The turntable of a phone mount carries a tilting arm and a mirror. Heights are from the table; "behind" is from the turning axis.

- It turns in a recess of 28.1 mm radius, floor at 19.5 mm, rim at 25.6 mm, round a 10 mm boss.
- A slip ring, 34 mm across and 0.25 mm thick, lies on the floor.
- Two disc springs, 23.7 mm across and 0.9 mm high together, press it down with 79 N from a washer at 22.1 mm.
- D-shaped mirror: 27.8 mm radius, 1 mm thick, flush with the rim, straight edge 13.4 mm behind.
- Arm axle: 5 mm, level, 19 mm behind, at 31.4 mm. The arm's foot is 18.2 mm wide with its washers. Clamp: 357 N.
- Axle head: 8.4 mm, with a 5.2 mm square neck 1.5 mm long. Opposite, a spring stack needs 2.25 mm of depth. The clamped span is 26 mm.
- The arm's 12 mm wide heel, 7 mm long from the axle, must stop 1 mm ahead of it under 410 N.
- 200,000 a year.

Two jobs meet here: a low turntable and a stiff fork under a clamp that never lets go. PBT-GF30 resists creep under that clamp, and one moulding keeps the axle true to the turntable.

The springs sit in a well with its floor at 21.2 mm. Their force goes to the slip ring through a narrow race of 16.5 mm outer radius, because a large radius gives more holding torque. The hub lies 0.45 mm above the slip ring before the springs draw the boss up slightly, so only the race bears. A skirt, 0.15 mm off the floor, lands if the deck is tipped.

The lugs are 3.85 mm thick and stand 18.3 mm apart, 0.05 mm a side over the arm's foot, so little clamp is lost in closing them. From 1 mm below the axle upward their inner faces flare by 2°, so they bear beside the axle and not at their tips. A square pocket keys the axle. A pocket 1.4 mm deep catches the heel on its front wall. Twelve ribs stiffen the 1.7 mm plate, and the lugs are cored from below.

CAD program (build123d, mm):

```python
"""Deck."""

from math import radians, tan
from build123d import *

DRAFT = 1.0
LUG_DRAFT = 0.55
DIE_DRAFT = 1.5
LEAD_IN = 0.3
RIB = 1.0
ROOT = 0.4                      # radius in moulded inside corners
PLAY = 0.1                      # a side, between moulded faces that run or slip together
DECK_Z = 25.6
WEB_Z = 19.5
PIVOT_D = 10
DECK_R = 27.9
MIRROR_T = 1
MIRROR_CHORD = 13.5
DECK_FLOOR = DECK_Z - MIRROR_T
DECK_T, SKIRT_T = 1.7, 1.6
THRUST_T = 0.25
RACE_R, RACE_T, SKIRT_GAP = 16.5, 1.3, 0.15
HUB_R, HUB_WALL, HUB_FLOOR, HUB_UNDER = 12, 1.2, 21.2, 20.2         # the hub stays off the thrust ring as the springs draw the pivot up
DECK_RIBS, DECK_RIB_H = 12, 2.4
HINGE_Y, HINGE_Z = 19, 31.4
LUG_R, LUG_OUT, LUG_EDGE, CAP_SUNK = 5.2, 13, 0.5, 0.15
LUG_PLAY = 0.05                 # a side, until the screw draws the stiff lugs shut
LUG_LAND, LUG_FLARE = HINGE_Z - 1, 2        # their inner faces are parallel up to this height and flare above it
FLATS_W = 17.4
AXLE_D = 5
CAP_D = 8.4
NECK_AF, NECK_L = 5.2, 1.5      # square neck of the sleeve nut
WASHER_T = 0.4
LUG_CORE_W, LUG_CORE_L, LUG_CORE_TOP = 1.4, 7, 26.2
CONE_T = 0.5
CONE_RISE = 0.05
CONE_H = CONE_T + CONE_RISE
ARM_CONES = 3
SEAT_T = 0.6                    # steel washer that keeps a disc spring's rim out of the lug
SEAT_SUNK = SEAT_T + ARM_CONES * CONE_H
HEEL_W = 12
HEEL_FRONT = 1
HEEL_POCKET_L, HEEL_POCKET_DEPTH = 5.6, 1.4
LUG_IN = FLATS_W / 2 + WASHER_T + LUG_PLAY
LUG_T = LUG_OUT - LUG_IN
UP = (Align.CENTER, Align.CENTER, Align.MIN)
DOWN = (Align.CENTER, Align.CENTER, Align.MAX)


def lean(height, angle=DRAFT):
    """How far a drafted wall leans over its height."""
    return height * tan(radians(angle))


def circles_at(shape, z):
    """The round edges that lie at a height, smallest first."""
    return shape.edges().filter_by(GeomType.CIRCLE).filter_by_position(Axis.Z, z - 0.001, z + 0.001).sort_by(SortBy.RADIUS)


under, foot, race = DECK_FLOOR - DECK_T, WEB_Z + SKIRT_GAP, WEB_Z + THRUST_T
skirt_out, hub_out = DECK_R - lean(DECK_FLOOR - foot), HUB_R + HUB_WALL
lug_foot = LUG_R + lean(HINGE_Z - DECK_Z)
with BuildPart() as deck:
    # plate; hub with a well for the swivel's springs; race that runs on the thrust ring; skirt that lands if the deck is tipped
    with BuildSketch(Plane.XZ):
        Polygon((DECK_R, DECK_FLOOR), (HUB_R + lean(DECK_FLOOR - HUB_FLOOR), DECK_FLOOR), (HUB_R, HUB_FLOOR),
                (PIVOT_D / 2 + PLAY, HUB_FLOOR), (PIVOT_D / 2 + PLAY, HUB_UNDER), (hub_out, HUB_UNDER),
                (hub_out + lean(under - HUB_UNDER), under), (RACE_R - RACE_T - lean(under - race), under),
                (RACE_R - RACE_T, race), (RACE_R, race), (RACE_R + lean(under - race), under),
                (skirt_out - SKIRT_T - lean(under - foot), under), (skirt_out - SKIRT_T, foot), (skirt_out, foot), align=None)
    revolve(axis=Axis.Z)
    chamfer([circles_at(deck, foot)[-1], circles_at(deck, HUB_UNDER)[0], circles_at(deck, DECK_FLOOR)[0]], LEAD_IN)
    fillet(circles_at(deck, under), ROOT)
    with BuildSketch(Plane.XY.offset(under)), PolarLocations((hub_out + DECK_R - SKIRT_T) / 2, DECK_RIBS, 180 / DECK_RIBS):
        Rectangle(DECK_R - SKIRT_T - hub_out + RIB, RIB + PLAY)
    extrude(amount=-DECK_RIB_H, taper=DIE_DRAFT)
    # land behind the mirror
    with BuildSketch(Plane.XY.offset(DECK_FLOOR)):
        Circle(DECK_R)
        split(bisect_by=Plane.XZ.offset(-MIRROR_CHORD), keep=Keep.BOTTOM)
    extrude(amount=MIRROR_T)
    # lugs; as they are drawn in they bear beside the axle, and their tops stay clear of the washers
    with BuildPart(mode=Mode.PRIVATE) as lug:
        with BuildSketch(Plane.YZ.offset(LUG_IN)):
            with BuildLine():
                Polyline((HINGE_Y - LUG_R, HINGE_Z), (HINGE_Y - lug_foot, DECK_Z), (HINGE_Y + lug_foot, DECK_Z), (HINGE_Y + LUG_R, HINGE_Z))
                ThreePointArc((HINGE_Y + LUG_R, HINGE_Z), (HINGE_Y, HINGE_Z + LUG_R), (HINGE_Y - LUG_R, HINGE_Z))
            make_face()
        extrude(amount=2 * LUG_T, both=True)
        with BuildSketch(Plane.XZ):
            top, taper, outer = HINGE_Z + LUG_R + 1, lean(HINGE_Z + LUG_R + 1 - DECK_Z, LUG_DRAFT), LUG_OUT + CAP_SUNK
            Polygon((LUG_IN, DECK_Z), (outer, DECK_Z), (outer - taper, top), (LUG_IN + lean(top - LUG_LAND, LUG_FLARE), top),
                    (LUG_IN, LUG_LAND), align=None)
        extrude(amount=DECK_R, both=True, mode=Mode.INTERSECT)
        fillet(lug.faces().sort_by(Axis.X)[-1].edges().filter_by(lambda e: e.center().Z > DECK_Z + 1), LUG_EDGE)
        chamfer(lug.faces().sort_by(Axis.X)[:2].edges().filter_by(Axis.Y, reverse=True), LEAD_IN)
    add(lug.part)
    mirror(lug.part, about=Plane.YZ)
    # the lugs are cored from below
    with BuildSketch(Plane.XY.offset(under)), Locations((0, HINGE_Y)), GridLocations(LUG_IN + LUG_OUT, 0, 2, 1):
        SlotOverall(LUG_CORE_L, LUG_CORE_W, rotation=90)
    extrude(amount=LUG_CORE_TOP - under, taper=DRAFT, mode=Mode.SUBTRACT)
    with Locations(Location((0, HINGE_Y, HINGE_Z), (0, 90, 0))):
        Cylinder((AXLE_D + PLAY) / 2, 2 * LUG_OUT, mode=Mode.SUBTRACT)
        # seats of the disc springs and of the sleeve nut's cap, and the square pocket that keys its neck
        with Locations((0, 0, LUG_OUT - SEAT_SUNK)):
            Cylinder(CAP_D / 2 + PLAY, LUG_T, align=UP, mode=Mode.SUBTRACT)
        with Locations((0, 0, -LUG_OUT)):
            Cylinder(CAP_D / 2 + PLAY, LUG_T, align=DOWN, mode=Mode.SUBTRACT)
            Box(NECK_AF + 2 * PLAY, NECK_AF + 2 * PLAY, NECK_L + 2 * PLAY, align=UP, mode=Mode.SUBTRACT)
    # pocket whose front wall stops the arm's heel
    with Locations((0, HINGE_Y - HEEL_FRONT, DECK_Z)):
        Box(HEEL_W + RIB, HEEL_POCKET_L, HEEL_POCKET_DEPTH, align=(Align.CENTER, Align.MIN, Align.MAX), mode=Mode.SUBTRACT)

result = deck.part
```
